- Guides a chain and carries the two gearmotors that drive the racks in its sides.
- Datum: front face, centre line, height of the racks.
- Chain: 26 mm wide, 30 mm high, arriving with some droop; it loads the guide with 1.8 N m.
- Gears, 12 mm outside radius and 3 mm thick, lie 21.7 mm either side: idlers at x = 8, driven pinions at x = 51.
- Idlers turn on 4 mm axles in flanged bushings, 6 mm outside and 3 mm long, with a 12 mm shoulder over the flanges.
- Motors, 12 × 10 mm, stand shaft down over the pinions, faces at z = 8.5. Encoder boards overhang from z = 37.
- Each motor is clamped by a band to a 4 mm upright, with two M2 screws at x = 39, z = 23.2 and 31.2.
- Underneath: four M3 inserts, 4 mm across, 30 × 21 mm apart about x = 27.5.
- Ten a year.

The piece is a tunnel, with the gears' seats on its sides and the motors' fins on its roof. The bore is 26.4 × 30.4 mm, 0.4 mm larger than the chain, and 60 mm long to resist tilting. Both mouths open over 5 mm, by 0.6 mm at floor and roof, so that drooping links slide in and do not catch.

The outside is 33.4 mm wide, which brings each wall flush with the motor's inner face. Each idler sits in an ear 10 mm high with a 3.6 mm slot, leaving 3.2 mm above and below for a bushing.

The gearbox slides in from the side between two ribs and stands on lugs. The fin beside it is 17 mm high and ends 0.8 mm under the encoder board.

ABS is printed on the front end, so the long tunnel needs no support inside. The idler seats are reamed in line afterwards.

CAD program (CadQuery, mm):

```python
"""Drive housing."""

import cadquery as cq

LINK_H = 30
RIB_W = 26
LEAD_IN = 0.4
BUSH_D = 6
MODULE = 0.8
RACK_SPACING = 21  # between the pitch lines
TEETH = 28
GEAR_R = MODULE * TEETH / 2
GEAR_T = 3
GEAR_Y = RACK_SPACING / 2 + GEAR_R
HUB_H = 6
HUB_GAP = 1  # under the gearbox
MOTOR_W = 12
MOTOR_T = 10
UNIT_L = 60
UNIT_W = 2 * GEAR_Y - MOTOR_T
TUNNEL_PLAY = 0.4
TUNNEL_W = RIB_W + TUNNEL_PLAY
TUNNEL_H = LINK_H + TUNNEL_PLAY
UNIT_FLOOR = 4
UNIT_H = TUNNEL_H + 2 * UNIT_FLOOR
MOUTH_FLARE = (5, 1.5, 0.6)  # its length, and how far it opens at the sides and at floor and roof
IDLER_X = 8
PINION_X = 51
EAR_L = 22
EAR_REACH = GEAR_Y + 10
EAR_H = 10
EAR_R = 6
LEDGE_L = 24
GEAR_SLOT = GEAR_T + 0.6
GEAR_ROOM = GEAR_R + MODULE + 0.4
FIN_FRONT = 35
FIN_H = 17  # ends under the encoder's board, which overhangs it
FIN_T = 4
HOLDER_H = 16
HOLDER_PLAY = 0.15
HOLDER_Z = (UNIT_H + HOLDER_H) / 2
MOTOR_SEAT = (2, 1.5, 2)
NEST_RIB = 2
CLAMP_X = 39
CLAMP_SPACING = 8
MOTOR_Z = GEAR_T / 2 + HUB_H + HUB_GAP
BASE_X = 27.5
FOOT_SPACING = (30, 21)
INSERT_D = 4
M2_CLEAR = 2.4

# Tunnel, with a long flare at each mouth that lifts the loaded links in at 7 degrees
run, aside, rise = MOUTH_FLARE
mouth = (TUNNEL_W + 2 * aside, TUNNEL_H + 2 * rise)
tunnel = (
    cq.Workplane("YZ")
    .rect(*mouth)
    .workplane(offset=run)
    .rect(TUNNEL_W, TUNNEL_H)
    .workplane(offset=UNIT_L - 2 * run)
    .rect(TUNNEL_W, TUNNEL_H)
    .workplane(offset=run)
    .rect(*mouth)
    .loft(ruled=True)
)
housing = cq.Workplane("XY").box(UNIT_L, UNIT_W, UNIT_H, centered=(False, True, True)).cut(tunnel)

# Idler ears
ears = (
    cq.Workplane("XY", origin=(0, UNIT_W / 2, 0))
    .box(EAR_L, EAR_REACH - UNIT_W / 2, EAR_H, centered=(False, False, True))
    .faces(">Z")
    .workplane(origin=(IDLER_X, GEAR_Y, 0))
    .hole(BUSH_D)
    .edges("%CIRCLE")
    .chamfer(LEAD_IN)
    .edges("|Z and <X and >Y")
    .fillet(EAR_R)
    .mirror("XZ", union=True)
)
housing = housing.union(ears)

# Ledges under the pinions
ledges = (
    cq.Workplane("XY", origin=(UNIT_L - LEDGE_L, UNIT_W / 2, -EAR_H / 2))
    .box(LEDGE_L, EAR_REACH - UNIT_W / 2, (EAR_H - GEAR_SLOT) / 2, centered=False)
    .edges("|Z and >X and >Y")
    .fillet(EAR_R)
    .mirror("XZ", union=True)
)
housing = housing.union(ledges)

# Slots for the four gears
idler_slots = (
    cq.Workplane("XY")
    .moveTo(0, GEAR_Y - GEAR_ROOM)
    .lineTo(IDLER_X, GEAR_Y - GEAR_ROOM)
    .threePointArc((IDLER_X + GEAR_ROOM, GEAR_Y), (IDLER_X, GEAR_Y + GEAR_ROOM))
    .lineTo(0, GEAR_Y + GEAR_ROOM)
    .close()
    .extrude(GEAR_SLOT / 2, both=True)
    .mirror("XZ", union=True)
)
pinion_slots = (
    cq.Workplane("XY", origin=(PINION_X, GEAR_Y, 0))
    .box(2 * GEAR_ROOM, 2 * GEAR_ROOM, GEAR_SLOT)
    .mirror("XZ", union=True)
)
housing = housing.cut(idler_slots).cut(pinion_slots)

# Fins that the motors are clamped to
fin_l = PINION_X + MOTOR_W / 2 - FIN_FRONT
fins = (
    cq.Workplane("XY", origin=(FIN_FRONT + fin_l / 2, 0, UNIT_H / 2))
    .rarray(1, UNIT_W - FIN_T, 1, 2)
    .rect(fin_l, FIN_T)
    .extrude(FIN_H)
    .faces(">Z")
    .edges()
    .chamfer(LEAD_IN)
)
housing = housing.union(fins)

# The gearbox's nest: two ribs guide it in from the side, and its face stands on two lugs
ribs = (
    cq.Workplane("XY", origin=(PINION_X, (UNIT_W + NEST_RIB) / 2, UNIT_H / 2))
    .rarray(MOTOR_W + 2 * HOLDER_PLAY + NEST_RIB, 1, 2, 1)
    .rect(NEST_RIB, NEST_RIB)
    .extrude(MOTOR_Z - MOTOR_SEAT[2] - UNIT_H / 2)
    .edges("|Z and >Y")
    .chamfer(LEAD_IN)
    .mirror("XZ", union=True)
)
lugs = (
    cq.Workplane("XY", origin=(PINION_X, 0, MOTOR_Z))
    .rarray(MOTOR_W + 2 * HOLDER_PLAY - MOTOR_SEAT[0], UNIT_W + MOTOR_SEAT[1], 2, 2)
    .rect(MOTOR_SEAT[0], MOTOR_SEAT[1])
    .extrude(-MOTOR_SEAT[2])
)
clamp_holes = (
    cq.Workplane("XZ", origin=(CLAMP_X, 0, HOLDER_Z))
    .rarray(1, CLAMP_SPACING, 1, 2)
    .circle(M2_CLEAR / 2)
    .extrude(UNIT_W, both=True)
)
housing = housing.union(ribs).union(lugs).cut(clamp_holes)

# Seats of the inserts
inserts = (
    cq.Workplane("XY", origin=(BASE_X, 0, -UNIT_H / 2))
    .rarray(*FOOT_SPACING, 2, 2)
    .circle(INSERT_D / 2)
    .extrude(UNIT_FLOOR)
)
housing = housing.cut(inserts)

result = housing
```
